- Shoe under a snake robot's yaw joint, so that slab edges slide by. Up to 70 N can rest on it.
- Datum: yaw axis, at wheel-axle height; x back, z up (mm).
- Fork above it: leg 34 wide, underside z −29, bending upward at x 34.4 with a 7 mm outer radius. M2.5 threads at x 23, y ±9. Three screw heads, 1.4 high, on a 22 circle round the axis.
- Behind the bend a servo frame's underside lies at z −21.
- The belly ahead is level at z −33.5 and ends 18.2 from the yaw axis; the joint turns ±65°.
- Behind, the next belly folds up under this link. At full fold its nose, 9 in radius, is centred at x 50.6, z −31.4.
- The next wheels, radius 50, stand at x 90.5.
- Dusty rubble; 16 a year.

Two surfaces decide this shoe: it must carry on the belly's level at z −33.5, and it must make way for the next belly when that folds under.

Its front is a half circle of 17 mm about the yaw axis, so the 1.2 mm gap to the belly ahead stays the same at every angle. The sole is 4.5 mm thick, from the fork to the belly line, with lower edges chamfered 2.5 mm to ride over corners.

From x 28.5 the sole ramps up to x 47, z −22, close under the frame. That clears the folded nose by about 0.9 mm; a level sole would hit it. The ramp ends inside the next wheels' circle as seen from the side, so no edge can rise between them.

It is printed in PA12, a tough nylon that slides well. Two screws sit 2 mm deep in the sole, and pockets on top take the fork's screw heads.

The part in CadQuery (millimetres):

```python
"""Joint skid."""

import math
import cadquery as cq

LINK = 90.5
SERVO_L = 65.1
SERVO_NOSE = 13
SERVO_BACK = SERVO_NOSE - SERVO_L
HORN_Z = 26
HORN_CIRCLE = 22
IDLER_ANGLES = (-90, 0, 90)
SHEET = 2
FORK_T = 3
FORK_R = 4
M25_CLEAR = 2.7
WEB_X = LINK + SERVO_BACK - 2 * SHEET  # where a fork's web meets a frame's
FRAME_W = 42
YAW_FORK_W = 34
FORK_Y = HORN_Z + FORK_T
BRIDGE_X = 23
BRIDGE_PITCH = 18
SKID_Z = -33.5
SKID_EDGE = 2.5
SKID_RAMP = [(28.5, SKID_Z), (47, -22)]  # under a narrow link


def polar(circle, angles):
    return [(circle / 2 * math.cos(math.radians(a)), circle / 2 * math.sin(math.radians(a))) for a in angles]


BRIDGE_HOLES = [(BRIDGE_X, -BRIDGE_PITCH / 2), (BRIDGE_X, BRIDGE_PITCH / 2)]


def fork_skid(rear):
    """A shoe under a yaw fork's lower leg that covers idler and screws; rear: the corners of its end, seen from the side."""
    half, bend = YAW_FORK_W / 2, FORK_R + FORK_T
    web = WEB_X + 0.3
    profile = (
        cq.Workplane("XZ")
        .polyline([(-LINK, -FORK_Y), (-LINK, SKID_Z), *rear, (web, rear[-1][1]), (web, bend - FORK_Y)])
        .tangentArcPoint((web - bend, -FORK_Y), relative=False)
        .close()
        .extrude(half, both=True)
    )
    idler_holes = (
        cq.Workplane("XY", origin=(0, 0, -FORK_Y))
        .pushPoints(polar(HORN_CIRCLE, IDLER_ANGLES))
        .circle(5.4 / 2)
        .extrude(-1.8)
    )
    return (
        cq.Workplane("XY", origin=(0, 0, SKID_Z))
        .center(LINK / 2, 0)
        .slot2D(LINK + YAW_FORK_W, YAW_FORK_W)
        .extrude(-SKID_Z)
        .faces("<Z")
        .edges()
        .chamfer(SKID_EDGE)
        .intersect(profile)
        .cut(idler_holes)
        .faces("<Z")
        .workplane(origin=(0, 0, SKID_Z))
        .pushPoints(BRIDGE_HOLES)
        .cboreHole(M25_CLEAR, 5.4, 2)
    )


top = -FRAME_W / 2 - 0.2
result = fork_skid([*SKID_RAMP, (SKID_RAMP[1][0], top)])
```
